A wheel arm on a small robot rocks through 40 degrees on a fixed bearing piece, clamped to the outside of a 2 mm side plate. That piece is wanted here, as a cheap spare that wears before the arm's steel hub does.

- Hub: 6 mm bore, 6.5 mm long, stainless steel. Its inner end runs 0.8 mm from the plate.
- Clamping: an M4 screw through a 4.3 mm hole in the plate, with a shim of 4 x 8 x 0.5 mm at the outer end. The hub must stay free when the screw is tight, with no more than 0.3 mm of end play.
- A moving pin passes 9 mm from the axis, next to the plate.
- Load: 6 N in normal running and 36 N at worst, acting 28 mm outboard of the plate.
- Greased at assembly; dust, no water.
- Yearly need: 12,000.

Brass runs well against greased stainless steel and is the softer of the two, so the bush takes the wear. C360 turns quickly, and the part is all round: turned and drilled on the bar, then faced on its flange.

The length does the fitting. A 0.8 mm flange, 6.5 for the hub and 0.2 of play add up to 7.5 mm, so the screw clamps the bush and shim while the hub stays free. The outside is 5.96 mm, which leaves 0.04 for grease. A 4.1 mm bore keeps the bush close on its screw and leaves a wall of 0.93.

The flange is 12 mm across because the wheel tries to tip the bush off the plate. 36 x 28 = 1,008 N mm over a 6 mm radius needs about 170 N of clamping, which an M4 screw gives easily. Its edge stays 3 mm from the passing pin. A 0.2 mm chamfer at the outer end leads the hub on.

The model, in CadQuery:

```python
"""Pivot bush. Clamped to the side plate; the arm's hub turns on it between its flange and a shim."""

import cadquery as cq

HUB_BORE = 6
HUB_LENGTH = 6.5
BUSH_BORE, BUSH_FLANGE, BUSH_PLAY, BUSH_CHAMFER = 4.1, (12, 0.8), 0.04, 0.2
ARM_END_PLAY = 0.2
BUSH_LENGTH = BUSH_FLANGE[1] + HUB_LENGTH + ARM_END_PLAY

bush = (
    cq.Workplane("XY")
    .circle((HUB_BORE - BUSH_PLAY) / 2)
    .extrude(BUSH_LENGTH)
    .faces(">Z")
    .edges()
    .chamfer(BUSH_CHAMFER)
)
flange = cq.Workplane("XY").circle(BUSH_FLANGE[0] / 2).extrude(BUSH_FLANGE[1])
bush = bush.union(flange).faces(">Z").workplane(origin=(0, 0, 0)).hole(BUSH_BORE)

result = bush
```
